Inside the focus knob of a bench microscope, a reduction train needs two identical double gears, so 4,000 a year. They run on parallel 3 mm steel shafts, 12.6 mm apart. All teeth are module 0.4. Distances run outwards from the knob's hub.

1. Gear A turns on the central shaft, between faces at 0 and 10.6 mm. Its small teeth mesh with a 47-tooth brass wheel that lies from 0.2 to 2.8 mm.
2. Gear B turns on the other shaft, between faces at 2.8 and 13.7 mm. Its small teeth mesh with A's large ones.
3. B's large teeth mesh with a 16-tooth pinion that lies from 10.6 to 15.7 mm. A spring pulls this pinion towards the hub with about 6 N, and gear A takes the thrust.
4. The small teeth carry up to 6 N and the large ones 2 N.
5. The gears turn freely on their shafts, at finger speed, with a little grease and no upkeep.

Two shafts 12.6 mm apart at module 0.4 leave 63 teeth for each pair, so the gear has 16 small teeth to meet the 47-tooth wheel and 47 large ones to meet the 16-tooth pinion.

Moulding joins both sets in one piece, and one mould serves both places. Acetal slides well on steel with little grease. The small teeth see about 6 / (2.6 x 0.4 x 0.3) = 19 MPa, roughly a third of its strength.

The small gear is 7.9 mm long, far more than its mesh needs, because it is also the spacer. With the 2 mm wheel and a 0.6 mm collar the part measures 10.5 mm. That leaves 0.1 mm of room in place A and 0.4 mm of end play in place B, without washers. The spring closes the 0.1 mm, so A runs with 6 N on its ends. On the collar's 15 mm² that is 0.4 MPa, which is little for acetal. The large wheels overlap seen from the end, but with B further out they pass each other.

The collar, 5.4 mm across, keeps the wheel's face off its neighbour. The bore is 3.12 mm, so the gear turns freely on its 3 mm shaft.

CAD program (CadQuery, mm):

```python
"""Step gear. Z points outwards from the knob's hub; z = 0 is the inner face of the large teeth."""

from math import acos, cos, pi, radians, sin, tan
import cadquery as cq

FINE_MODULE, FINE_SMALL, FINE_LARGE = 0.4, 16, 47  # module, small teeth and large teeth


def gear(module, teeth):
    """Involute teeth at 20 degrees with 0.04 of backlash; the first lies on +X."""
    pitch = module * teeth / 2
    base, root, tip = pitch * cos(radians(20)), pitch - 1.25 * module, pitch + module

    def point(r, k, side):
        roll = acos(min(base / r, 1))
        angle = 2 * pi * k / teeth + side * ((pi * module / 4 - 0.02) / pitch + tan(radians(20)) - radians(20) - tan(roll) + roll)
        return r * cos(angle), r * sin(angle)

    radii = sorted({root, max(base, root), pitch, tip})
    points = [point(r, k, side) for k in range(teeth) for side in (-1, 1) for r in radii[::-side]]
    return cq.Workplane("XY").polyline(points).close()


pair = (
    gear(FINE_MODULE, FINE_SMALL).extrude(-7.9)
    .union(gear(FINE_MODULE, FINE_LARGE).extrude(2))
    .union(cq.Workplane("XY").circle(5.4 / 2).extrude(2.6))
    .faces(">Z").workplane(origin=(0, 0, 0)).hole(3.12)
)

result = pair
```
